Each transformer in our drives stands on eight terminals, six of which join its winding leads to the circuit board; at 40,000 transformers that makes 320,000 a year.

Heights are from the board's top face. The board is 1.6 mm thick with plated holes of 1.0 mm, soldered underneath. On top of it lies a plastic rail 3 mm high, which is moulded round the terminals and holds them. Above the rail, a copper lead of up to 0.6 mm is wrapped round the terminal and soldered. The transformer's core hangs over some of them at 8.25 mm and may be live, so stay at least 3 mm below it. The highest steady current is 1 A.

A straight piece of round wire does all of this, so the terminal is cut from 0.8 mm brass wire and tinned for both solder joints. Brass is stiff enough to wrap a lead on and still conducts well: 1 A over 0.50 mm² is 2 A/mm².

In the 1.0 mm hole, the 0.8 mm wire leaves 0.1 mm all round for solder to rise, and eight of them still find their holes together.

The length is 7.7 mm. It reaches 3.5 mm down from the board's top face, so 1.9 mm stands out underneath for the solder fillet. Upward it ends at 4.2 mm. That gives 1.2 mm above the rail for the wrapped lead, and 4 mm of air to the core.

CAD program (FreeCAD, mm):

```python
"""Bobbin pin."""

import FreeCAD as App
import Part
from FreeCAD import Vector

BOBBIN_PIN = 0.8
BOBBIN_PIN_Z = (-3.5, 4.2)

start, end = BOBBIN_PIN_Z
result = Part.makeCylinder(BOBBIN_PIN / 2, end - start, Vector(0, 0, start))
Part.show(result)
```
